- Last pinion of a micro servo's gear train. It carries a wheel and drives the output gear.
- Datum z = 0: underside of that wheel, which is 1.6 mm thick, 6.72 mm across and must turn with the pinion. Its bore is 2.3 mm, broached to suit the pinion and countersunk to 2.8 mm on top.
- Runs on a fixed 0.99 mm steel pin, greased.
- Output gear: 22 teeth, module 0.3, 20 degrees, shift −0.65, at 4.5 mm centres, z 1.8 to 4.4. Ratio 2.75.
- Stands on another gear at z −0.1. The ceiling is at z 4.6; keep 0.1 mm of end play.
- Below z = 0, a neighbouring wheel's tips come within 0.94 mm of the axis.
- Stall: 0.125 N m from the wheel, about 100 N on the teeth. Unloaded speed 343 rpm.

Ratio and output gear call for 8 teeth. Unshifted they would be undercut, since 20 degrees needs a shift of at least 0.53; the +0.65 that closes the mesh also cures that. With 100 N on such small teeth, the material is 16MnCr5, case-hardened.

The blank is turned and bored in one chucking, then hobbed from end to end. The lower 1.6 mm was first turned down to 2.6 mm, so the hob leaves short tooth stumps there, and these key the wheel. At 0.125 N m they bear about 60 MPa (102 N on 8 flanks, of which the wheel grips 1.4 × 0.15 mm). A separate key would not fit: only 0.52 mm of metal lies between bore and tooth root.

The full teeth start at a shoulder that the wheel seats against, and end at z 4.5. Below the wheel only a plain tail remains, 1.5 mm across and 0.1 mm long, clear of the neighbour's tips.

CAD program (CadQuery, mm):

```python
"""Fourth pinion. Its foot is at z = 0 here, so the wheel's underside, the brief's datum, is at z = 0.1."""

import math
import cadquery as cq


class Gear:
    def __init__(self, teeth, shift, tip_d, angle):
        self.teeth, self.shift, self.tip_d, self.angle = teeth, shift, tip_d, angle


EDGE_BREAK = 0.1
MODULE = 0.3
BACKLASH = 0.006  # off each pinion's teeth; with the wheels' and the play of bores and journals the output has about 1.5 degrees
FAST_PINION, SLOW_PINION, LAST_PINION = Gear(7, 0.45, 2.87, 25), Gear(7, 0.6, 2.94, 20), Gear(8, 0.65, 3.28, 20)
PINIONS = [FAST_PINION, FAST_PINION, SLOW_PINION, SLOW_PINION, LAST_PINION]
FACES = (0.5, 0.5, 0.7, 1.6, 2.6)
DECK_Z, LEVEL_GAP, END_PLAY = 13, 0.2, 0.1
LEVELS = [DECK_Z + LEVEL_GAP * (k + 1) + sum(FACES[:k]) for k in range(5)]  # underside of each wheel, and of the output gear
GEAR_TOP_Z = LEVELS[4] + FACES[4]
STUB_DS = (2.2, 2.3, 2.3, 2.6)
STUB_LEAD_IN = 0.05  # the countersink in the wheel's top gives the rest of the lead-in, and the thin wheels keep 0.35 of grip
TAIL_D, TAIL_L = 1.5, 0.1  # only this plain tail stands below a wheel, 0.11 or more from the tips of the next
PINION_BORE = 1
SHIM_T = 0.1
PINION_FEET = [DECK_Z + SHIM_T, DECK_Z + SHIM_T, LEVELS[2] - TAIL_L, LEVELS[3] - TAIL_L]
PINION_HEADS = [PINION_FEET[2], PINION_FEET[3], LEVELS[4] - END_PLAY, GEAR_TOP_Z + END_PLAY]


def involute(angle):
    return math.tan(angle) - angle


def polar(r, angle):
    return r * math.cos(angle), r * math.sin(angle)


def gear_outline(gear, thinning=BACKLASH):
    """Involute teeth, the first on +x; each flank is two arcs through five points of the involute."""
    angle = math.radians(gear.angle)
    pitch_r = MODULE * gear.teeth / 2
    base_r, root_r, tip_r = pitch_r * math.cos(angle), pitch_r - MODULE * (1.25 - gear.shift), gear.tip_d / 2
    thickness = MODULE * (math.pi / 2 + 2 * gear.shift * math.tan(angle)) - thinning
    base_half = thickness / (2 * pitch_r) + involute(angle)
    pitch_angle = 2 * math.pi / gear.teeth

    def flank(share, side, middle):
        pressure = math.atan(share * math.sqrt((tip_r / base_r) ** 2 - 1))
        r, half = base_r / math.cos(pressure), base_half - involute(pressure)
        return polar(r, middle + side * half)

    outline = cq.Workplane("XY").moveTo(*polar(root_r, -base_half))
    for k in range(gear.teeth):
        middle = k * pitch_angle
        outline = (
            outline.lineTo(*flank(0, -1, middle))
            .threePointArc(flank(0.4, -1, middle), flank(0.6, -1, middle))
            .threePointArc(flank(0.8, -1, middle), flank(1, -1, middle))
            .threePointArc(polar(tip_r, middle), flank(1, 1, middle))
            .threePointArc(flank(0.8, 1, middle), flank(0.6, 1, middle))
            .threePointArc(flank(0.4, 1, middle), flank(0, 1, middle))
            .lineTo(*polar(root_r, middle + base_half))
            .threePointArc(polar(root_r, middle + pitch_angle / 2), polar(root_r, middle + pitch_angle - base_half))
        )
    return outline.close()


def turned(points):
    """Turned piece, from the (radius, height) points of its half section."""
    return cq.Workplane("XZ").polyline(points).close().revolve(360, (0, 0), (0, 1))


def pinion_blank(stage):
    """Outside of a pinion before hobbing, as (radius, height) from its foot: the tail, the stub with its lead-in, the teeth."""
    stub_r, tip_r = STUB_DS[stage] / 2, PINIONS[stage + 1].tip_d / 2
    stub, shoulder, head = (z - PINION_FEET[stage] for z in (LEVELS[stage], LEVELS[stage] + FACES[stage], PINION_HEADS[stage]))
    return [(TAIL_D / 2, 0), (TAIL_D / 2, stub), (stub_r - STUB_LEAD_IN, stub), (stub_r, stub + STUB_LEAD_IN), (stub_r, shoulder), (tip_r, shoulder), (tip_r, head)]


stage = 3

blank = pinion_blank(stage)
(tip_r, shoulder), (_, length) = blank[-2:]

result = (
    gear_outline(PINIONS[stage + 1])
    .extrude(length)
    .cut(turned([*blank[:-2], (2 * tip_r, shoulder), (2 * tip_r, 0)]))
    .faces("<Z")
    .workplane(origin=(0, 0, 0))
    .cskHole(PINION_BORE, PINION_BORE + 2 * EDGE_BREAK, 90)
)
```
